The floor and ceiling of a welded darkroom cabinet are folded trays, set between side walls that have lips of their own. At each corner the folds leave a slot, through which light or a spilled liquid could pass. This seal closes the corners of one hand. Datum: the inner corner of wall and lip.

- The tray's 1.5 mm sheet stops 1.5 mm short of the lip. This slot runs from the wall to 18.8 mm along the lip, where the tray's own flange begins.
- Between the lip's end and that flange is an upright gap 0.3 mm wide. Sheets on the cabinet's outside cover its length, except at the ceiling's rear corner, where a 0.5 mm seam between them crosses it 18 mm from the tray's outer face. Its end is open in that face, and light reaches it under the floor and at the ceiling's rear corner.
- Wall and lip meet with a 1.5 mm inside radius. Along the wall stands another flange, ending 2 mm from the lip.
- 0.25 litre may stand on the 397 x 377 mm floor. 
- A slide's foot begins 24.3 mm from the wall and 13.5 mm from the lip.
- Surfaces are powder-coated; 15 to 40 °C.
- Four per cabinet, 1,200 a year.

A spill of 250,000 mm³ on 397 x 377 mm stands 1.7 mm deep, so the seal has to be higher than that and reach into the slot. I run black silicone into the corner after coating. It fills uneven gaps, blocks light and holds back water.

The silicone fills the 1.5 mm slot through the sheet's full thickness, which keys it in place. Above the sheet it forms a bead 6 mm wide and 3 mm high. Of that width 4.5 mm lie on the tray, where they bond, and the height leaves 1.3 mm above the spill.

Along the lip the bead is 21.5 mm long. It passes the end of the slot by 2.7 mm, so it also covers the foot of the upright gap, and it stops short of the slide's foot. At the ceiling's rear corner a bead alone ends 4.5 mm from the tray's outer face, 13.5 mm short of the seam, and lets light in through a hole of 0.3 x 0.5 mm. So the silicone runs on along the gap to 25 mm from that face, 6.5 mm past the seam, in a strip 6 mm wide and 1.5 mm thick. Bead and strip still leave the gap's end open behind them in the tray's outer face, 0.3 x 1.5 mm, where light gets in at the floor's corners and the ceiling's rear corner. So I also press silicone from outside into the hollow of the flange's bend, over the last 6 mm up to the lip's end, and strike it off level. All four corners get both, so that one shape serves them all. The bead's outer corner follows the 1.5 mm radius between wall and lip.

CAD program (CadQuery, mm):

```python
"""Right corner seal. Black sealant in a corner of floor or ceiling, against light and spills.

The origin is the middle of the tray's outer face, with the folds toward +z.
The inner corner of wall and lip stands at x = 198.5, y = 188.5.
"""

import math

import cadquery as cq

WIDTH = 400
DEPTH = 380
SHEET = 1.5
MID = DEPTH / 2
SIDE_X = WIDTH / 2
INSIDE = WIDTH - 2 * SHEET
LIP = 20
DECK_LIP = 25
BEAD = (6, 3)
FLAT_BEAD = 1.5


def flange(plane, origin, height, length, t):
    """A flange with its bend, folded up from the edge of a sheet at the origin."""
    inner, outer = t * math.sqrt(0.5), 2 * t * math.sqrt(0.5)
    return (
        cq.Workplane(plane, origin=origin)
        .moveTo(0, 0)
        .threePointArc((outer, 2 * t - outer), (2 * t, 2 * t))
        .lineTo(2 * t, height)
        .lineTo(t, height)
        .lineTo(t, 2 * t)
        .threePointArc((inner, 2 * t - inner), (0, t))
        .close()
        .extrude(length / 2, both=True)
    )


# Floor and ceiling fit between the sides and their lips.
between_lips = WIDTH - 2 * LIP - 0.6
rear_flange = flange("YZ", (0, MID - 2 * SHEET, 0), DECK_LIP, between_lips, SHEET)
side_flange = flange("XZ", (INSIDE / 2 - 2 * SHEET, 0, 0), DECK_LIP, DEPTH - 7, SHEET)

# The bead lies on the deck and fills the gap behind it.
top = SHEET + BEAD[1]
bead = (
    cq.Workplane("YZ", origin=(SIDE_X, 0, 0))
    .polyline([
        (MID, 0),
        (MID - 2 * SHEET, 0),
        (MID - 2 * SHEET, SHEET),
        (MID - SHEET - BEAD[0], SHEET),
        (MID - SHEET - BEAD[0], top),
        (MID, top),
    ])
    .close()
    .extrude(LIP + BEAD[1], both=True)
)

# A flat strip runs on along the gap between the lip's end and the rear flange.
strip = cq.Workplane("XY", origin=(SIDE_X - LIP, MID - SHEET - FLAT_BEAD, top)).box(
    BEAD[0], FLAT_BEAD, DECK_LIP - top, centered=(True, False, False)
)

# Pressed in from outside, the plug fills the hollow of the flange's bend and shuts the gap's end.
plug = (
    cq.Workplane("YZ", origin=(SIDE_X - LIP, 0, 0))
    .polyline([(MID - 2 * SHEET, 0), (MID, 0), (MID, 2 * SHEET)])
    .close()
    .extrude(-BEAD[0])
)

seal = (
    cq.Workplane("XY")
    .rect(INSIDE, DEPTH - 2 * SHEET)
    .extrude(top)
    .edges("|Z")
    .fillet(SHEET)
    .intersect(bead)
    .union(strip)
    .union(plug)
    .cut(rear_flange)
    .cut(side_flange)
)

result = seal
```
